A ball screw raises an X-ray detector, and this piece ties its nut to a fixed plate whose face is 82 mm behind the screw's axis. Two countersunk M8 screws of class 10.9 come through that plate at the piece's half height, 13 mm either side of the axis. The nut's body is 28 mm in diameter and enters from below; its flange has six M5 holes on a 38 mm circle, level with the axis and at 45° behind and in front of it. The 16 mm screw must go in sideways from the front. Rubber stops on the moving slide are 280 mm apart for a stroke of 250 mm, and strike the piece above and below. A sensor with 4 mm range faces its side from 28.5 mm off the axis, and a slot edge runs 29 mm off it. Force is 2 kN in use and 5 kN at peak. Annual need: 80.

The stops leave exactly 280 - 250 = 30 mm for the height between them. The width follows from the sensor: 52 mm puts the flank 2.5 mm from its face and still 3 mm clear of the slot.

At peak the force bends the block at the plate with 5 kN x 82 mm = 410 N m. In front of its foot, 62 mm from the axis, 310 N m are left, and the 30 mm high section bears 310,000 / (52 x 30² / 6) = 40 MPa, well within S235. Without the foot, the joint to the plate would be too weak: two screws clamp with about 20 kN each, which keeps a 30 mm high face shut only up to 40 kN x 30 mm / 6 = 200 N m, or 2.4 kN on the nut. That covers the 2 kN in use, but at peak the joint would gape and the nut tilt. So the block has a foot against the plate, 60 mm high and 20 mm thick, with four such screws, 20 mm above and below half height; they hold it shut up to 80 kN x 60 mm / 6 = 800 N m. The slide passes 29 mm in front of the plate, so the foot clears it by 9 mm, and the stops too. The plate's designer is asked for four countersunk M8 holes to match in place of the two, 13 mm either side of the axis and 20 mm above and below half height. Bore, slot and threads lie on different faces and only 80 are needed, so it is milled from a solid block, in three set-ups, and zinc plated.

A 28.2 mm bore takes the nut's body. An 18 mm slot opens it to the front, so the 16 mm screw passes in sideways and the nut then rises into place. Four M5 threads hold the flange, beside and behind the bore; the front edge, 16 mm from the axis, leaves no room for more. Four M8 threads run through the foot, 20 mm long, and face the plate.

The part in CadQuery (millimetres):

```python
"""Nut block. The screw's axis is upright at x = 0, y = 178; the nut's flange bears at z = 755, and the fixed plate's face lies at y = 260."""

import math
import cadquery as cq


def polar(radius, angle):
    return (radius * math.cos(math.radians(angle)), radius * math.sin(math.radians(angle)))


PITCH = {3: 0.5, 4: 0.7, 5: 0.8, 6: 1, 8: 1.25, 10: 1.5, 12: 1.75}
TAP_DRILL = {3: 2.5, 4: 3.3, 5: 4.2, 6: 5, 8: 6.8, 10: 8.5, 12: 10.2}
YOKE_Y = (260, 275)
SCREW_Y = 178
NUT_Z = 755
NUT_BLOCK_T = 30
NUT_FOOT_H, NUT_FOOT_T = 60, 20
NUT_SCREWS = [polar(19, a) for a in (0, 45, 135, 180)]


def tap(size, depth):
    """Blind threads, drilled three pitches deeper."""
    drill = TAP_DRILL[size]
    bottom = depth + 3 * PITCH[size]
    return (
        cq.Workplane("XZ")
        .polyline([
            (0, 0),
            (size / 2, 0),
            (size / 2, depth),
            (drill / 2, depth),
            (drill / 2, bottom),
            (0, bottom + 0.3 * drill),
        ])
        .close()
        .revolve(360, (0, 0), (0, 1))
        .val()
    )


nut_face = cq.Workplane("XY", origin=(0, SCREW_Y, NUT_Z))

fork = (
    nut_face
    .moveTo(-26, -16)
    .lineTo(26, -16)
    .lineTo(26, YOKE_Y[0] - SCREW_Y)
    .lineTo(-26, YOKE_Y[0] - SCREW_Y)
    .close()
    .extrude(NUT_BLOCK_T)
)
fork = fork.cut(nut_face.circle(14.1).extrude(NUT_BLOCK_T))
# the screw goes in sideways
fork = fork.cut(nut_face.center(0, -SCREW_Y / 2).rect(18, SCREW_Y).extrude(NUT_BLOCK_T))

# keeps the joint to the plate shut at peak force
plate_face = cq.Workplane("XZ", origin=(0, YOKE_Y[0], NUT_Z + NUT_BLOCK_T / 2))
fork = fork.union(plate_face.rect(52, NUT_FOOT_H).extrude(NUT_FOOT_T))

nut_thread = tap(5, 12)
fork = fork.cut(nut_face.pushPoints(NUT_SCREWS).eachpoint(lambda loc: nut_thread.moved(loc), True))
fork = fork.cut(plate_face.rarray(26, 40, 2, 2).circle(8 / 2).extrude(NUT_FOOT_T))  # right through the foot

result = fork
```
